Four fuse holders side by side each deliver 15 A; this bar joins them and hands the current to one lead at the fourth. Sizes in mm from the terminal screws' level and the front face of the holders' contact tails.
- Four M5 terminals at 17.8 pitch; each screw presses the bar back onto a tail.
- Cages are 8 wide inside, and their pockets end 5 below the screws. The housings' tops are 8 above.
- Entry mouths are 9.6 wide, from 3.2 behind the tail face to 7.2 ahead.
- At the fourth terminal the lead's ferrule, 3 thick, is clamped on the bar's front. The lead runs straight up, and its insulation is thicker than the ferrule.
- Above the housings the bar gets 1.1 of moulded insulation, which must be keyed to it.
- Air up to 80 °C.
- 20,000 a year.

The first three strings' 45 A all pass along the bar and out through its fourth pin, so those two sections decide the sizes. It is stamped from 1.5 mm copper and tin plated.

- The spine is 14 mm high: 45 / 21 mm² = 2.1 A/mm².
- Three pins carry 15 A each and are 4 mm wide. The fourth is 6.4 mm: 45 / 9.6 mm² = 4.7 A/mm². At 4 mm it would be 7.5. It still fits the 8 mm cage.
- The pins are cranked 3.1 mm forward of the spine. With 1.1 mm of insulation on the spine, 2 mm remain behind the pins' front face for the lead's thick insulation.
- The pins end 4.5 mm below the screws' centres, 0.5 mm short of the pockets' ends.
- Two 3 mm holes key the moulded cover. They lie in the first two gaps, where only 15 and 30 A pass, so the last gap keeps its full section.

The part in CadQuery (millimetres):

```python
"""Comb busbar, y up and z forward. The terminal screws' level is y = -9, the tails' front face z = 3.1."""

import math

import cadquery as cq

MODULE = 17.8
COMB_T = 1.5
COMB_SPINE = 14
COMB_PINS = (4, 4, 4, 6.4)
COMB_PIN_L = 13.5
COMB_CRANK = 3.1
COMB_R = 1.2
COMB_PATH = [(y, z + COMB_T / 2) for y, z in ((-COMB_PIN_L, COMB_CRANK), (-1.1 - COMB_CRANK, COMB_CRANK), (-1.1, 0), (COMB_SPINE, 0))]
COMB_EDGES = [(i - 1.5) * MODULE + side * w / 2 for i, w in enumerate(COMB_PINS) for side in (-1, 1)]


def comb_outline(tip, root, top):
    teeth = [(x, y) for i, x in enumerate(COMB_EDGES) for y in ((tip, root) if i % 2 else (root, tip))]
    return [(COMB_EDGES[-1], top), (COMB_EDGES[0], top), *teeth[1:-1]]


def bend_edges(*points):
    """Selector for the two edges across the strip at these (y, z) corners."""
    a, b = (cq.selectors.NearestToPointSelector((0, y, z)) for y, z in points)
    return a + b


COMB_KEYS = (-MODULE, 0)  # holes that key the cover

# Both faces of the strip, mitred at the 45 degree bends
miter = COMB_T / 2 * math.tan(math.radians(22.5))
shifts = (0, miter, miter, 0)
upper = [(y + s, z + COMB_T / 2) for (y, z), s in zip(COMB_PATH, shifts)]
lower = [(y - s, z - COMB_T / 2) for (y, z), s in zip(COMB_PATH, shifts)]

strip = (
    cq.Workplane("YZ")
    .polyline(upper + lower[::-1])
    .close()
    .extrude(2 * MODULE, both=True)
    .edges(bend_edges(lower[1], upper[2]))
    .fillet(COMB_R)
    .edges(bend_edges(upper[1], lower[2]))
    .fillet(COMB_R + COMB_T)
)

outline = (
    cq.Workplane("XY")
    .polyline(comb_outline(-COMB_PIN_L, 0, COMB_SPINE))
    .close()
    .extrude(COMB_CRANK + COMB_T)
    .edges("|Z")
    .fillet(0.8)
)

keys = (
    cq.Workplane("XY")
    .pushPoints([(x, COMB_SPINE / 2) for x in COMB_KEYS])
    .circle(COMB_T)
    .extrude(COMB_T)
)

result = strip.intersect(outline).cut(keys)
```
